- Second element of the gear train that raises a toy robot. It takes the worm's motion at 26:1 and passes it on at 3.6:1.
- It turns freely on a fixed-length 2 mm steel shaft. Datum: the worm's axis, measured along that shaft.
- Worm: acetal, one start, module 0.5, pitch radius 2.75 mm, lead angle 5.2°, its axis 9.25 mm from the shaft.
- Next gear: acetal, module 0.5, 36 teeth, shift -0.3, from 10.4 to 12.9 mm, its shaft 11.5 mm away.
- Bearing walls at -3.45 and 13.2 mm.
- Up to 9 mN m at 500 rpm, both ways, with 0.5 N of thrust.
- Greased; 200,000 a year.

The worm rubs rather than rolls, and acetal on acetal wears, so this wheel is nylon. It is one moulding: a 26-tooth wheel at the worm, a 6.4 mm hub, and a 10-tooth pinion at the far end. The two gears turn as one without a joint.

The wheel is 3 mm wide. Its teeth are straight, so that they draw from a plain mould. They are thinned by 0.12 mm to pass the worm's slanted thread. At 9 mN m they bear 9 / 6.5 = 1.4 N, and the pinion's teeth 3.6 N.

Between the walls the piece has 0.5 mm of end play. A 3.8 mm land takes the thrust behind the wheel. It stands 0.1 mm above the hub's end, where the gate is, so a gate mark does not rub. The bore is 2.15 mm near its middle and widens by 0.6° to both ends, for the two core pins.

The part in CadQuery (millimetres):

```python
"""Worm wheel. The shaft lies along z, and the worm's axis crosses at z = 1.5: a place in the brief is z - 1.5."""

import math
import cadquery as cq

DRAFT, RIB_DRAFT = 1.0, 0.7  # degrees
PIN = 2.0
GEAR_RUN = 0.15
PINION = (0.5, 10, 0.3)
WORM_WHEEL = (0.5, 26, 0)
BACKLASH = 0.1
GEAR_HUB = 6.4
WORM_WHEEL_X = (-6.7, 7.7)
WORM_WHEEL_W, WORM_WHEEL_TAIL, THRUST_LAND = 3.0, 1.75, 0.1


def xy(radius, angle):
    return radius * math.cos(angle), radius * math.sin(angle)


def boss(d, tip, root, draft=RIB_DRAFT):
    """A round boss of this size at its tip."""
    length = abs(root - tip)
    root_radius = d / 2 + length * math.tan(math.radians(draft))
    return cq.Workplane(obj=cq.Solid.makeCone(d / 2, root_radius, length, cq.Vector(0, 0, tip), cq.Vector(0, 0, root - tip)))


def led_in(d, mouth, end, draft):
    """A bore of this size at its end, with a lead-in at its mouth."""
    way = math.copysign(1, end - mouth)
    return boss(d, end, mouth - way * 0.1, draft).union(boss(d - 0.2, mouth + way * 0.4, mouth - way * 0.1, 45))


def tooth_outline(gear, backlash=BACKLASH):
    """Involute teeth of 20 degrees, the first on +x: for each its points from root to root."""
    module, teeth, shift = gear
    pitch = module * teeth / 2
    base, root, tip = pitch * math.cos(math.radians(20)), pitch + module * (shift - 1.25), pitch + module * (min(shift, 0.2) + 1)
    involute = lambda r: math.sqrt(max((r / base) ** 2 - 1, 0)) - math.acos(min(base / r, 1))
    half = lambda r: (module * (math.pi / 2 + 2 * shift * math.tan(math.radians(20))) - backlash / 2) / (2 * pitch) + involute(pitch) - involute(r)
    radii = [root, (max(root, base) + tip) / 2 - 0.1 * module, tip]
    return [[xy(r, 2 * math.pi * k / teeth + side * half(r)) for side, rs in ((-1, radii), (1, radii[::-1])) for r in rs] for k in range(teeth)]


def toothed(gear, z=0, backlash=BACKLASH):
    """The closed outline of a gear at this height."""
    teeth = tooth_outline(gear, backlash)
    outline = cq.Workplane("XY", origin=(0, 0, z)).moveTo(*teeth[0][0])
    for k, t in enumerate(teeth):
        if k:
            outline = outline.lineTo(*t[0])
        outline = outline.threePointArc(t[1], t[2]).lineTo(*t[3]).threePointArc(t[4], t[5])
    return outline.close()


width = WORM_WHEEL_W
length = WORM_WHEEL_X[1] - WORM_WHEEL_X[0]
pinion_w = 4.2
tail = WORM_WHEEL_TAIL
backlash = 2.4 * BACKLASH

part = (
    toothed(WORM_WHEEL, backlash=backlash)
    .extrude(width)
    .union(boss(GEAR_HUB, length - pinion_w, 1, DRAFT))
    .union(boss(7, THRUST_LAND - tail, 1))
    .union(cq.Workplane("XY", origin=(0, 0, -tail)).circle(3.8 / 2).extrude(tail + 1))
    .union(toothed(PINION, length - pinion_w - 0.3).extrude(pinion_w + 0.3))
    .cut(led_in(PIN + GEAR_RUN, -tail, length / 2, 0.6))
    .cut(boss(PIN + GEAR_RUN, length / 2, length + 0.1, 0.6))
)

result = part
```
